When a lift overruns upward, something on the lower end of each lead screw has to meet the fixed nut and stop it softly. Design that piece; we use 1,200 a year.

Datum: the screw's end face, on its axis. The end is 19 mm across, with a 5 mm wide, 3 mm deep slot right across it and a central M6 thread. A rubber washer, 19 × 32 × 2 mm, does the cushioning and must be carried concentric, its upper face level with the screw's end. It lands on the nut's flat underside, between 22 and 33 mm diameter.

The stop pulls the cap off the screw with 3 kN. As the screw still turns, the nut also drags on it with up to 9 N m, which must not loosen the M6. Everything passes a 36 mm hole in the deck and may hang at most 8 mm below the datum.

The drag is the real problem: a plain disc would turn under its screw head. The cap therefore ends in a tongue, 4.92 mm wide and 2.5 mm high, that lies in the screw's slot. The M6 hole splits it into two lugs. At about 6 mm from the axis, 9 N m puts 0.75 kN on each, some 45 MPa of pressure on its side.

Below the tongue, a 19 mm pilot 2 mm long centres the rubber and seats metal to metal on the screw's end, so tightening the M6 does not squeeze the washer. The 32 mm flange backs the rubber and leaves 2 mm all round in the deck hole. It is 3 mm thick: 3 kN acting 4 mm outside the pilot bends it to about 130 MPa.

The M6 is countersunk flush, so the whole end hangs only 5 mm down. Free-cutting steel is turned from bar, the tongue is milled, and the cap is blackened.

The model, in OpenSCAD:

```openscad
// End cap. The pilot carries the rubber washer and ends in a tongue, so that a nut's drag never reaches the cap's screw.
//
// Drawn upside down. Its origin is the flange's face that backs the rubber, which lies 2 mm below the screw's end once fitted.

$fn = 96;

CLEAR = [[3, 3.4], [4, 4.5], [5, 5.5], [6, 6.6]];
COUNTERSINK = 2.24;  // ISO 10642 head, in diameters
EDGE = 0.5;  // lead-in chamfer
SLIP = 0.04;  // play on each side of the tongue in its slot
CAP_D = 32;
CAP_T = 5;  // with its rubber washer
CAP_BUFFER_T = 2;
TONGUE_H = 2.5;
RELIEF_D = 19;
END_M = 6;
KEY_B = 5;
TONGUE_B = KEY_B - 2 * SLIP;
eps = 0.01;

// Origin: its bearing face, from which the pilot hangs.
module countersunk_disc(d, t, m, pilot_d, pilot_h) {
    hole_r = lookup(m, CLEAR) / 2;
    sink_r = COUNTERSINK * m / 2;
    sink_h = sink_r - hole_r;

    difference() {
        rotate_extrude()
            polygon([
                [0, -pilot_h],
                [pilot_d / 2 - EDGE, -pilot_h],
                [pilot_d / 2, -pilot_h + EDGE],
                [pilot_d / 2, 0],
                [d / 2 - EDGE, 0],
                [d / 2, EDGE],
                [d / 2, t - EDGE],
                [d / 2 - EDGE, t],
                [0, t]
            ]);
        translate([0, 0, -pilot_h - eps])
            cylinder(r = hole_r, h = pilot_h + t + 2 * eps);
        translate([0, 0, t - sink_h])
            cylinder(r1 = hole_r, r2 = sink_r + eps, h = sink_h + eps);
    }
}

difference() {
    countersunk_disc(CAP_D, CAP_T - CAP_BUFFER_T, END_M, RELIEF_D, CAP_BUFFER_T + TONGUE_H);
    for (i = [-1, 1])
        translate([i * (TONGUE_B + CAP_D) / 2, 0, -CAP_BUFFER_T - (TONGUE_H + eps) / 2])
            cube([CAP_D, CAP_D, TONGUE_H + eps], center = true);
}
```
